- Carries sample water from a swinging arm behind a boat's transom to a hose inside, and turns the arm as well.
- Datum: the transom's outer face, on the servo's axis.
- Inboard it runs through the servo's hollow shaft, bore 6.4 mm, with two O-rings. A clamping hub ends 51.6 mm inboard. A push-fit union for 1/4 inch pipe then needs 14 mm of straight pipe.
- Outboard it turns through 90 degrees, so that the arm's centreline lies 18 mm from the datum, parallel to the transom. It ends 42 mm from the servo's axis, in a 6.4 mm socket of a stainless ferrule.
- Load: up to 2.6 N m of bending when the arm trails on the bed; 3 N m peak from the servo.
- Fresh water, sand, knocks. It must not taint samples. 60 a year.

Shaft and union fix the outside at 6.35 mm. What remains is wall, bend and ends.

316 stainless doesn't taint the water and can be joined to the ferrule by welding. With a 1.24 mm wall (0.049 inch, a stock size for 1/4 inch pipe) the section modulus is 21.7 mm3. At a yield of about 205 MPa the pipe bends for good at 4.4 N m. In the shaft, the arm's 2.6 N m together with the servo's peak torque count as sqrt(2.6² + 0.75 x 3²) = 3.7 N m, so it holds there. Past the bend the servo's torque no longer twists the pipe but bends it, at right angles to the arm's 2.6 N m, and the two make sqrt(2.6² + 3²) = 4.0 N m. It holds there too, with about a tenth of its yield to spare. A 0.9 mm wall, with 18.5 mm3 and 3.8 N m, would only just hold in the shaft, and past the bend it would bend for good, about 5% over its yield. The thicker wall still leaves a bore of 3.87 mm.

One piece with a single bend needs no joint at the corner. The 13 mm radius is about twice the diameter and leaves 5 mm of straight pipe outside the transom before the bend starts.

The inboard end lies 68 mm from the datum. That gives the union its 14 mm and leaves 2.4 mm to the hub. Both ends are chamfered by 0.4 mm on the outside; inboard, a sharp edge would cut the O-rings on its way in.

The part in CadQuery (millimetres):

```python
"""Intake pipe. One leg runs through the servo's hollow shaft; z points aft, and the other leg carries the arm, which begins with a spring."""

import cadquery as cq

INTAKE_OFF = 18
INTAKE_LEG = 68
INTAKE_D, INTAKE_WALL, INTAKE_BEND_R, INTAKE_LEAD_IN = 6.35, 1.24, 13, 0.4  # it yields at 4.4 N m; arm and servo together bend it with 4.0
SPRING_AT = 38
FERRULE_NOSE = (9, 8)
FERRULE_SOCKET = (6.4, 12)
PIPE_ENTRY = FERRULE_SOCKET[1] - FERRULE_NOSE[1]  # how far a pipe reaches past the ferrule's collar

path = (
    cq.Workplane("XZ")
    .moveTo(0, -INTAKE_LEG)
    .lineTo(0, INTAKE_OFF - INTAKE_BEND_R)
    .tangentArcPoint((-INTAKE_BEND_R, INTAKE_OFF), relative=False)
    .lineTo(-SPRING_AT - PIPE_ENTRY, INTAKE_OFF)
)
pipe = (
    cq.Workplane("XY", origin=(0, 0, -INTAKE_LEG))
    .circle(INTAKE_D / 2)
    .circle(INTAKE_D / 2 - INTAKE_WALL)
    .sweep(path)
    .faces("<Z or <X")
    .edges(cq.selectors.LengthNthSelector(-1))
    .chamfer(INTAKE_LEAD_IN)  # leads it through the O-rings of shaft and union
)

result = pipe
```
